A cabinet houses a robot controller under a stack of drawers. On the robot's side, the space past the controller is open, and a hand could get through it into the guarded room. Close it.

- Two upright steel flanges, 5 mm thick, carry four M6 threads in a rectangle 736 wide and 360 high. Take its middle as the datum.
- The opening between the end panels is 700 wide.
- The controller's shelf is 200 below the datum.
- The lowest drawer slides out over the closure, 245 above the datum, and to the operator's side as well. The next drawer is 114 higher.
- Two steel braces span the opening, from 187 to 235 above the datum: one 10 behind the flanges' outer faces, one at the operator's side. Over both it is 500 deep.
- On the operator's side, the cabinet is open beside the controller, up to 130 wide.
- Pallet jack forks pass 230 below the datum.
- It comes off whenever the controller's cables are changed, by one person with a hex key.
- It carries only its own weight, in coolant mist.
- 60 a year.

This is a flat cover with four screws, so I cut it by laser from S235 sheet and fold nothing. At 760 x 440 mm it laps 30 mm past the opening on each side. Its lower edge lies 20 mm below the shelf, and its upper edge stays 25 mm under the passing drawer. Below, 10 mm remain over the jack's forks.

Behind the upper edge, the brace leaves only 10 mm under a shut drawer, too little for a hand. But this sheet alone doesn't close the way. With the lowest drawer out on the operator's side, 124 mm are open over the brace, and an arm can reach in beside the controller and through there into the guarded room. So I have asked the braces' designer for a second 2 mm sheet, 684 x 500 mm, on top of the two braces. It leaves 8 mm free at each end for their welds, too little for a hand. Six M4 button screws hold it, in threads in the braces, 20 mm in from its long edges. Their heads are 2.2 mm high, so 5.8 mm remain under the drawer. The cell must not be used before that sheet is on.

Two millimetres of steel make 0.76 × 0.44 × 0.002 × 7850 = 5.3 kg, which one person can hold while starting a screw. The four holes sit on the 736 x 360 rectangle. Round ones of 6.6 mm would give the M6 screws 0.3 mm each way. That is too little for a welded frame, whose flanges can stand 2 mm too near or too far apart. So the holes are level slots, 6.6 mm wide and 10 mm long, which give each screw 2 mm to either side.

The corners are rounded to 6 mm because the sheet is handled often. For the same reason the edges of both faces are broken by 0.3 mm on the mill, which isn't drawn: fingers close round the inner ones too. Powder coating keeps the coolant off.

The part in build123d (millimetres):

```python
"""Back sheet."""

import math
from functools import cache
from build123d import *

CLEAR = {3: 3.4, 4: 4.5, 5: 5.5, 6: 6.6, 8: 9, 10: 11}  # clearance holes
BACK_SHEET = (760, 440, 2)
BACK_SCREWS = (736, 360)
BACK_SLOT = 10  # long, as the flanges of the welded frame can be 2 out
CUT = Mode.SUBTRACT


def corners(place, across, along):
    return [place * Pos(u * across / 2, v * along / 2) for u in (-1, 1) for v in (-1, 1)]


def outline(circles, inset=0.0):
    """Arcs about (x, y, radius), counter-clockwise, joined by their tangents; a negative radius is a hollow."""
    circles = [(Vector(x, y), r - inset) for x, y, r in circles]
    normals = [math.atan2((b - a).Y, (b - a).X) - math.acos((r - s) / (b - a).length) for (a, r), (b, s) in zip(circles, circles[1:] + circles[:1])]
    edges = []
    for k, (centre, radius) in enumerate(circles):
        come, go, (beyond, further) = normals[k - 1], normals[k], circles[(k + 1) % len(circles)]
        sweep = (go - come) % math.tau if radius > 0 else -((come - go) % math.tau)
        ways = [Vector(math.cos(a), math.sin(a)) for a in (come, come + sweep / 2, go)]
        edges += [Edge.make_three_point_arc(*(centre + way * radius for way in ways)),
                  Edge.make_line(centre + ways[2] * radius, beyond + ways[2] * further)]
    return Face(Wire(edges))


def oblong(across, along, radius, x=0.0, y=0.0):
    """A rounded rectangle, as circles for outline."""
    return [(x + u * (across / 2 - radius), y + v * (along / 2 - radius), radius) for u, v in ((1, -1), (1, 1), (-1, 1), (-1, -1))]


def cut_slots(spots, wide, long, depth):
    """Level slots through a sheet, about spots on its face."""
    shape = outline([(way * (long - wide) / 2, 0, wide / 2) for way in (1, -1)])
    for spot in spots:
        extrude(spot * shape, amount=depth, both=True, mode=CUT)


BACK_SPOTS = corners(Pos(0, 0, BACK_SHEET[2]), *BACK_SCREWS)


@cache
def make_back_sheet():
    with BuildPart() as p:
        extrude(outline(oblong(*BACK_SHEET[:2], 6)), amount=BACK_SHEET[2])
        cut_slots(BACK_SPOTS, CLEAR[6], BACK_SLOT, BACK_SHEET[2])
    return p.part


result = make_back_sheet()
```
